Two heater leads pass through the metal header of a vacuum gauge, and each needs an insulator that is also a vacuum seal, so 6,000 a year. The Kovar header is 2.5 mm thick, with a 3 mm hole; its vacuum face is the datum. The lead is a 1 mm pin with a 2.2 mm flange, whose underside must sit 3.5 mm behind the datum, on the air side. Voltage between lead and header is only a few volts. The joints are made in one vacuum furnace run with silver-copper filler, air side up, and nothing but weight holds the parts in place. Afterwards the seal sees vacuum on one side, a 160 °C bake-out and, in a fault, 10 bar absolute.

Alumina stands the furnace and matches Kovar's expansion. At 6,000 a year pressing and firing pays, with grinding only on the faces that are metallised for the braze.

The shape is a small top hat. Its shank, 2.88 mm in diameter and 2.5 mm long, fills the header's hole with 0.06 mm a side for metallising and filler. A head of 4 mm diameter and 1 mm thickness rests on the header's air side, so the part finds its height by its own weight, and in service the atmosphere pushes it home.

The pin's flange seals on top of the head, on a ring from 1.2 to 2.2 mm. From there 0.9 mm of bare ceramic across and 1 mm down separate it from the header, ample for a few volts. The bore is 1.2 mm and stays bare, so the pin drops through freely.

The model, in CadQuery:

```python
"""Bead."""

import cadquery as cq

HEADER_T = 2.5
CERAMIC_FIT, PIN_PLAY = 0.12, 0.2  # 0.025 of metallising and 0.035 of filler a side; pins pass the bare bores freely
BEAD_D, BEAD_L, BEAD_HEAD = 3, 3.5, 4
POST_D = 1
stock = 0

result = (
    cq.Workplane("XY")
    .circle((BEAD_D - CERAMIC_FIT) / 2 + stock)
    .extrude(HEADER_T)
    .faces(">Z")
    .workplane()
    .circle(BEAD_HEAD / 2)
    .extrude(BEAD_L - HEADER_T + stock)
    .faces(">Z")
    .workplane()
    .hole(POST_D + PIN_PLAY)
)
```
